- Sits inside the edge of a thin ASA lid, carries the lid's seal and keeps the edge from bowing between its two fixings, front and rear.
- Datum: the flat rim that the seal presses on; x from mid-wheelbase, rearward positive.
- Lid's outside edge: x = -313 to 357; half width 164 mm at the nose, 198 at x = 22, 193 at the tail. Wall 2.5 mm, leaning inward 3° as it rises from height 2.8.
- Seal: 12 mm wide, 10 mm high, to be squeezed to 6; it pushes with 0.04 N/mm.
- An upstand on the rim, 13 mm high: x = -293 to 327, half widths 146.5, 178.5 and 174. The lid is located on it, and slides forward 11.5 mm to unhook.
- Sun and rain, 50 a year.

A thin formed skirt has no flat for a seal and little stiffness. A flat ring inside it supplies both. I rout it from 3 mm ASA sheet, because a laser would melt the edges and give off hydrogen cyanide. I chose ASA for two reasons: the lid's own material can be solvent-bonded to it and grows equally in the heat.

Its underside lies 6 mm above the rim, which sets the seal's squeeze from 10 to 6 mm. The outer edge follows the inside of the skirt at the height of the ring's top face, 2.8 mm in from the lid's edge; at the underside the skirt's lean leaves a gap of 0.16 mm for the cement.

The inner edge lies 17 mm in from the lid's edge. The ring is therefore about 14 mm wide, enough for the 12 mm seal with a margin on both sides. Lying flat, it is stiff against bowing sideways. Upward, the way the seal pushes, it is only 3 mm thick and leans on the skirt and roof: the lid's sides still give up to 1.7 mm, which leaves 2.3 mm of the seal's 4 mm squeeze there. The seal is then 7.7 mm high, not the 6 mm asked for, and the ring alone can't cure that: the lid must also get an adjustable draw latch halfway along each side, on sealed rivets and set to hold the gap there at 6 mm.

The inner edge also locates the lid, with about 2.5 mm to the upstand at the sides and 3 mm at the nose. At the tail 13 mm is free, so the lid can slide forward by its 11.5 mm.

CAD program (build123d, mm):

```python
"""Lid frame. Solvent-bonded inside the lid's skirt.

Drawn with its underside at z = 0, which is 6 mm above the rim; RIM_Z, LID_Z and LAND_Z are heights above the ground."""

import math
from build123d import *

WHEELBASE = 506
AXLE_X = WHEELBASE / 2
WAIST_BLEND = 300
RIM_Z = 636.2
WAIST_X = 22
LID_Z = 639
LID_WALL = 2.5
LID_CORNER = 13
LID_DRAFT = 3
LID_X, LID_HALF = (-313, 357), (164, 198, 193)
GASKET_GAP = 6
LAND_T, LAND_W, LAND_CORNER, LAND_Z = 3, 17, 21, RIM_Z + GASKET_GAP  # flat frame in the lid that carries the seal and stiffens the edge


def rounded_plan(ends, half, corner, inset=0):
    """The lid's outline with rounded corners, moved inward by inset."""
    with BuildSketch(mode=Mode.PRIVATE) as outline:
        Polygon(*plan(ends, half), align=None)
        fillet([v for v in outline.vertices() if abs(v.X - WAIST_X) < 1], WAIST_BLEND)
        fillet([v for v in outline.vertices() if abs(v.X) > AXLE_X], corner)
        if inset:
            offset(amount=-inset)
    return outline.sketch


def plan(ends, half):
    """The six corners of the lid, seen from above."""
    side = list(zip((ends[0], WAIST_X, ends[1]), half))
    return [(x, -y) for x, y in side] + side[::-1]


skirt = LID_WALL + (LAND_Z + LAND_T - LID_Z) * math.tan(math.radians(LID_DRAFT))
outside, inside = rounded_plan(LID_X, LID_HALF, LID_CORNER, skirt), rounded_plan(LID_X, LID_HALF, LAND_CORNER, LAND_W)
with BuildPart() as frame:
    extrude(outside, amount=LAND_T, dir=(0, 0, 1))
    extrude(inside, amount=LAND_T, dir=(0, 0, 1), mode=Mode.SUBTRACT)

result = frame.part
```
